Forty of these, hinged in a ring, make one track of a small crawler that drives on loose sawdust. Distances across are from the track's middle.

- Pitch 10.5 mm. Hinge pins: knurled steel, 2 mm x 60 mm, which must not wander out.
- Side plates stand 61 mm apart. The track must not rub on them.
- Wheels: drums, 20.3 mm in diameter and 49.4 mm wide, waisted to 14 mm between their 10 mm wide ends, which roll on the hinges.
- Sprocket: eight teeth in two rows at ±15 mm, 6.2 mm wide at the root. They reach 1.7 mm past the line between the pins. The pockets between them take hinges 5 mm thick.
- The joint folds 45° on the sprocket.
- Pull: 52 N at most.
- Sawdust must not pack under the teeth.
- 800 a year.

800 a year is too few for a mould, so I print it in PETG. It stands on its rear edge, where knuckles and horns need no support. The pull then goes across the layers, but the front knuckles have 2.6 x 26.6 mm beside the pin, which makes 0.75 MPa.

The link is 60 mm wide. Five rear and four front knuckles, 5 mm thick, interlock with 0.3 mm gaps. The two outermost rear ones are drilled to 1.95 mm and grip the pin's knurl. The inner holes stay at 2.4 mm and turn freely. The front holes lie 0.18 mm back, which takes up that play, so a taut track keeps its pitch.

Two horns, 3.2 mm high, stand 0.3 mm outside the drum. They stop the track before it crosses the 0.5 mm to a plate.

At ±15 mm a 7 mm wide recess takes each tooth, and a 3 mm slot through the tread lets the sawdust out.

The part in CadQuery (millimetres):

```python
"""Track link."""

import cadquery as cq

LEAD_IN = 0.4
PITCH, LINK_W = 10.5, 60
BARREL_D, TREAD_H = 5, 4.2  # the tread lies TREAD_H outside the pins
LIP_L, LIP_H = 2, 0.8  # bevel of the tread's rear edge
LINK_GAP = 0.3
SLOT_Y, SLOT_W, SLOT_L = 15, 7, 3
REAR_KNUCKLES = ((0, 5), (SLOT_Y, 8), (27.5, 5))  # middle and width
PIN_TIGHT, PIN_FREE = 1.95, 2.4  # the tight holes are drilled, the running ones stay as printed
PIN_SHIFT = 0.18  # the front holes lie back by so much, so that a taut track keeps its pitch
HORN_Y, HORN_W, HORN_H, HORN_TIP_L, HORN_LEAD = 25, 3, 3.2, 2.5, 0.8  # two guide horns straddle the wheels

r, front = BARREL_D / 2, PITCH - BARREL_D / 2 - LINK_GAP
rear = sorted({(way * y, w) for y, w in REAR_KNUCKLES for way in (1, -1)})
gaps = [(a + wa / 2, b - wb / 2) for (a, wa), (b, wb) in zip(rear, rear[1:])]

link = (
    cq.Workplane("XZ")
    .moveTo(0, -r)
    .lineTo(front, -r)
    .lineTo(front, TREAD_H)
    .lineTo(LIP_L - r, TREAD_H)
    .lineTo(-r, TREAD_H - LIP_H)
    .lineTo(-r, 0)
    .tangentArcPoint((0, -r), relative=False)
    .close()
    .extrude(LINK_W / 2, both=True)
)

for y0, y1 in gaps:  # a socket behind and a knuckle in front
    middle = (y0 + y1) / 2
    socket = cq.Workplane(origin=(0, middle, 0)).box(BARREL_D + 2 * LINK_GAP, y1 - y0, BARREL_D + 2 * LINK_GAP)
    bevel = (
        cq.Workplane()
        .box(2 * LEAD_IN, y1 - y0, 2 * LEAD_IN)
        .rotate((0, 0, 0), (0, 1, 0), 45)
        .translate((r + LINK_GAP, middle, -r))
    )
    knuckle = (
        cq.Workplane("XZ", origin=(0, middle, 0))
        .moveTo(PITCH - r, 0)
        .slot2D(2 * BARREL_D, BARREL_D)
        .moveTo(PITCH - PIN_SHIFT, 0)
        .circle(PIN_FREE / 2)
        .extrude((y1 - y0) / 2 - LINK_GAP, both=True)
    )
    link = link.cut(socket).cut(bevel).union(knuckle)

for y in (-SLOT_Y, SLOT_Y):  # room for a tooth, and the slot that lets the grains out
    room = (
        cq.Workplane("XZ", origin=(0, y, 0))
        .moveTo(0, -r)
        .lineTo(front, -r)
        .lineTo(front, TREAD_H)
        .lineTo(front - SLOT_L, TREAD_H)
        .lineTo(front - SLOT_L, r)
        .lineTo(r, r)
        .lineTo(r, 0)
        .tangentArcPoint((0, -r), relative=False)
        .close()
        .extrude(SLOT_W / 2, both=True)
    )
    link = link.cut(room)

for way in (1, -1):
    # clipped corners
    corner = (
        cq.Workplane()
        .box(r, r, 2 * TREAD_H)
        .rotate((0, 0, 0), (0, 0, 1), 45)
        .translate((front, way * LINK_W / 2, 0))
    )
    # guide horns, and the lead-in of the pin
    horn = (
        cq.Workplane(origin=(0, 0, -r))
        .moveTo(front / 2, way * (HORN_Y + HORN_W / 2))
        .rect(front, HORN_W)
        .workplane(offset=-HORN_H)
        .moveTo(HORN_H + HORN_TIP_L / 2, way * (HORN_Y + (HORN_W + HORN_LEAD) / 2))
        .rect(HORN_TIP_L, HORN_W - HORN_LEAD)
        .loft(ruled=True)
    )
    lead_in = cq.Solid.makeCone(
        PIN_TIGHT / 2 + LEAD_IN,
        PIN_TIGHT / 2,
        LEAD_IN,
        cq.Vector(0, way * LINK_W / 2, 0),
        cq.Vector(0, -way, 0),
    )
    link = link.cut(corner).union(horn).cut(cq.Workplane(obj=lead_in))

link = link.cut(cq.Workplane("XZ").circle(PIN_TIGHT / 2).extrude(LINK_W / 2, both=True))
link = link.cut(cq.Workplane("XZ").circle(PIN_FREE / 2).extrude(gaps[-1][0], both=True))

result = link
```
